This conductor joins the negative leads of four battery packs to those of eight motor controllers and a power board, inside a drone. Origin at its centre, y toward the packs' sockets.

- Pack terminals, M6: y = 95, x = ±11 and ±33 mm.
- Controller terminals, M6: 68 mm out along each diagonal, 7 mm to either side of it. Board terminals, M6: (68, ±7).
- Four M4 insulating posts on a 44 mm radius, on the x and y axes, carry it.
- Live positive lugs, up to 12 mm wide, stand at its level: 70 mm out along each diagonal and 30 mm to either side, and at (102, ±13). Keep 4 mm away.
- About 500 A in hover, 1,200 A for seconds.
- Lugs are bolted from above only.
- Damp air, vibration.
- 100 a year.

The current comes in from five directions, between live positive lugs, and all of it leaves on one side. That suggests a flat ring with tongues, cut by laser from 3 mm copper.

The neck to the packs is the busiest section: 32 × 3 = 96 mm², or 5.2 A/mm² in hover and 12.5 for seconds. The current reaches it both ways round a ring of 104 mm outside and 50 mm inside. The open centre saves about 50 g of copper.

Five tongues, also 32 mm wide, end 78 mm from the centre. Their edges stay over 4.5 mm from the nearest positive lug. Each terminal has an 8.75 mm hole, +0.08/0, for a self-clinching M6 nut, so one key from above is enough. The nut's shank can measure 8.72 mm, which is 0.02 mm too much for an 8.7 mm hole.

The bar is tinned against corrosion, then coated with black epoxy powder except at the terminals. The coating keeps a dropped tool off the bar itself, but the lugs and screw heads of both poles stay bare, and a tool across them shorts the packs. All four packs must be unplugged before anyone works here.

CAD program (CadQuery, mm):

```python
"""Minus busbar; z = 0 is its underside. Its tongues stand between the positive lugs."""

import math
import cadquery as cq

ARM_ANGLES = (225, 315, 45, 135)  # front left, front right, rear right, rear left
BUSBAR_D = 104
BUSBAR_T = 3
BUSBAR_WINDOW = 50
POST_R = 44
ARM_STUD = (68, 7)
PACK_MINUS = (22, 95)
TAB_L = 20
TONGUE_W = 32
CLINCH = {3: (4.2, 6.3, 1.5), 5: (6.4, 8.7, 2), 6: (8.75, 11, 4)}  # self-clinching nuts: hole (+0.08/0), body, height
CLEAR = {2.5: 2.9, 3: 3.4, 4: 4.5, 5: 5.5, 6: 6.6}


def sin(angle):
    return math.sin(math.radians(angle))


def cos(angle):
    return math.cos(math.radians(angle))


def on_arm(angle, r, across=0):
    return (r * cos(angle) - across * sin(angle), r * sin(angle) + across * cos(angle))


POSTS = [on_arm(a, POST_R) for a in (0, 90, 180, 270)]
RETURNS = [on_arm(a, ARM_STUD[0], s * ARM_STUD[1]) for a in (*ARM_ANGLES, 0) for s in (1, -1)]
PACKS_MINUS = [((k - 1.5) * PACK_MINUS[0], PACK_MINUS[1]) for k in range(4)]


def bar_middle(pitch, y, neck):
    """Ring of a busbar, with the tab for the packs' lugs behind it."""
    tab = (
        cq.Workplane("XY")
        .box(3 * pitch + TAB_L, TAB_L, BUSBAR_T, centered=(True, True, False))
        .edges("|Z")
        .fillet(5)
        .translate((0, y, 0))
    )
    return (
        cq.Workplane("XY")
        .circle(BUSBAR_D / 2)
        .extrude(BUSBAR_T)
        .union(cq.Workplane("XY").box(neck, y, BUSBAR_T, centered=(True, False, False)))
        .union(tab)
    )


tongue = (
    cq.Workplane("XY")
    .box(ARM_STUD[0] + TAB_L / 2, TONGUE_W, BUSBAR_T, centered=(False, True, False))
    .edges("|Z")
    .fillet(5)
)

bar = bar_middle(*PACK_MINUS, TONGUE_W)
for angle in (0, *ARM_ANGLES):
    bar = bar.union(tongue.rotate((0, 0, 0), (0, 0, 1), angle))

holes = (
    cq.Workplane("XY")
    .circle(BUSBAR_WINDOW / 2)
    .extrude(BUSBAR_T)
    .pushPoints(POSTS)
    .circle(CLEAR[4] / 2)
    .extrude(BUSBAR_T)
    .pushPoints(RETURNS + PACKS_MINUS)
    .circle(CLINCH[6][0] / 2)
    .extrude(BUSBAR_T)
)

result = bar.cut(holes)
```
